Design the lower wall of a bottle holder that is sewn to a flat cloth panel on a chair's side. The bottle is 65 mm across and weighs about 0.6 kg.

On the panel there are 110 mm of width: a flat pocket ends at 172 mm from the front edge, and the panel ends at 282 mm. Above this wall comes a bought net, 76 mm high, which overlaps it by 10 mm on the inside. Net and wall together should reach at least 120 mm up, so that the bottle doesn't topple out. A separate floor closes the bottom. The holder should stand open when empty, so a bottle goes in with one hand. Wet grass and rain; 50,000 a year.

I make the wall from one strip of coated polyester, 70 mm high. With the net's 76 mm less the overlap, that reaches 136 mm.

The strip leaves the panel, runs out 18 mm straight and closes in a half circle of 52 mm radius. Inside it is 103 mm wide and reaches about 72 mm from the panel, so the 65 mm bottle drops in with room for fingers at its sides. The straight flanks earn that depth; a half circle alone would be too shallow.

Its ends need 10 mm laps for the seam. Turned outward, with their creases, they would bring the width to about 130 mm, and there are only 110. So they turn inward, under the bottle's place, and the wall takes 105 mm.

Die-cut as a plain rectangle, it wastes almost no cloth. It bends in one direction only, so it needs no darts.

The part in FreeCAD (millimetres):

```python
"""Bottle pocket."""

import FreeCAD as App
import Part
from FreeCAD import Vector

CLOTH = 1
LAP = 10
CREASE = 3
BOTTLE_R = 52
BOTTLE_RUN = 18
BOTTLE_H = 70

outer = BOTTLE_R + CLOTH / 2
inner = BOTTLE_R - CLOTH / 2
crease_x = BOTTLE_R - CREASE
lap_x = crease_x - LAP
top = CREASE + BOTTLE_RUN


def line(x1, y1, x2, y2):
    return Part.makeLine(Vector(x1, y1, 0), Vector(x2, y2, 0))


def arc(radius, x, y, start, end):
    return Part.makeCircle(radius, Vector(x, y, 0), Vector(0, 0, 1), start, end)


# The origin is the free end of the right lap; the profile is drawn about the bottle's axis
edges = [
    # outside of the cloth, right to left
    line(lap_x, -CLOTH / 2, crease_x, -CLOTH / 2),
    arc(CREASE + CLOTH / 2, crease_x, CREASE, 270, 360),
    line(outer, CREASE, outer, top),
    arc(outer, 0, top, 0, 180),
    line(-outer, top, -outer, CREASE),
    arc(CREASE + CLOTH / 2, -crease_x, CREASE, 180, 270),
    line(-crease_x, -CLOTH / 2, -lap_x, -CLOTH / 2),
    line(-lap_x, -CLOTH / 2, -lap_x, CLOTH / 2),
    # inside of the cloth, left to right
    line(-lap_x, CLOTH / 2, -crease_x, CLOTH / 2),
    arc(CREASE - CLOTH / 2, -crease_x, CREASE, 180, 270),
    line(-inner, CREASE, -inner, top),
    arc(inner, 0, top, 0, 180),
    line(inner, top, inner, CREASE),
    arc(CREASE - CLOTH / 2, crease_x, CREASE, 270, 360),
    line(crease_x, CLOTH / 2, lap_x, CLOTH / 2),
    line(lap_x, CLOTH / 2, lap_x, -CLOTH / 2),
]
profile = Part.Face(Part.Wire(edges))
profile.translate(Vector(-lap_x, 0, 0))
result = profile.extrude(Vector(0, 0, BOTTLE_H))

Part.show(result)
```
